At the nose of a quadcopter's body, a cover has to close the gap between two plates of 190 mm radius, 97 mm apart, round a 44 × 30 × 12 mm controller centred 156 mm ahead of the body's axis. Two 10 mm standoffs, 63 mm to each side and 160 mm ahead, have M3 threads facing forward 47 mm above the lower plate, and the upper plate has M3 holes 66 mm to each side and 171 mm ahead. Expect light rain and airflow from the front but no structural load; 100 a year.

Wind and rain meet this cover first, so it is a smooth half-round of 54 mm radius with straight sides running aft, open at the back. The front lies 189 mm ahead of the axis, just inside the plates' edge. It is sintered from nylon, since 100 a year would not repay a mould, and painted.

The wall is 2 mm and stops 0.5 mm short of each plate. Only two ears at the top, 4 mm thick, touch the upper plate, where bolts pull them up. Lower down, a 12 mm high tab on each side has a round hollow that seats on the standoff, with a screw through it from the front. Four fixings, two high and two at mid-height, hold the open shape against the airflow. The inside is left clear, so the cover draws off forward over the controller.

The model, in OpenSCAD:

```openscad
// Front cowl. The rounded front between the plates; origin on its axis, on the lower plate.

$fn = 192;

CLEAR_3 = 3.4;
DECK_LOW = 336;  // top of the lower plate
DECK_HIGH = 433;  // underside of the upper plate
STANDOFF_D = 10;
// the two standoffs, to each side of the body's axis and ahead of it
BAY_X = 63;
BAY_Y = 160;
WALL_SCREW_Z = 383;
WALL_T = 2;
WALL_GAP = 0.5;
WALL_H = DECK_HIGH - DECK_LOW - 2 * WALL_GAP;
COWL_R = 54;
COWL_Y = -135;
COWL_BACK = -108;
// the cowl's top is bolted under the upper plate, on each side of the nose
COWL_EARS = [[66, -171], [-66, -171]];
COWL_EAR_T = 4;
BOSS_D = 9;
eps = 0.01;

back = COWL_BACK - COWL_Y;
z = WALL_SCREW_Z - DECK_LOW;
ears = [for (p = COWL_EARS) [p[0], p[1] - COWL_Y]];
bay_y = -BAY_Y - COWL_Y;

// A half round nose with straight sides running back from it.
module outline(r, length) {
    circle(r);
    translate([-r, 0]) square([2 * r, length]);
}

module wall() {
    translate([0, 0, WALL_GAP])
        linear_extrude(WALL_H) outline(COWL_R, back);
}

module screw_bar() {
    translate([-BAY_X - BOSS_D / 2, bay_y - 8, z - 6])
        cube([2 * BAY_X + BOSS_D, 4.5, 12]);
}

module ear_bar() {
    translate([0, 0, DECK_HIGH - DECK_LOW - COWL_EAR_T])
        linear_extrude(COWL_EAR_T)
            difference() {
                hull()
                    for (p = ears) translate(p) circle(d = BOSS_D);
                for (p = ears) translate(p) circle(d = CLEAR_3);
            }
}

difference() {
    union() {
        wall();
        screw_bar();
        ear_bar();
    }

    // the hollow, open at the back
    translate([0, 0, -eps])
        linear_extrude(DECK_HIGH - DECK_LOW + 2 * eps)
            outline(COWL_R - WALL_T, COWL_R);

    for (s = [1, -1]) translate([s * BAY_X, bay_y, 0]) {
        cylinder(d = STANDOFF_D, h = WALL_H);
        translate([0, 0, z]) rotate([90, 0, 0]) cylinder(d = CLEAR_3, h = 10);
    }
}
```
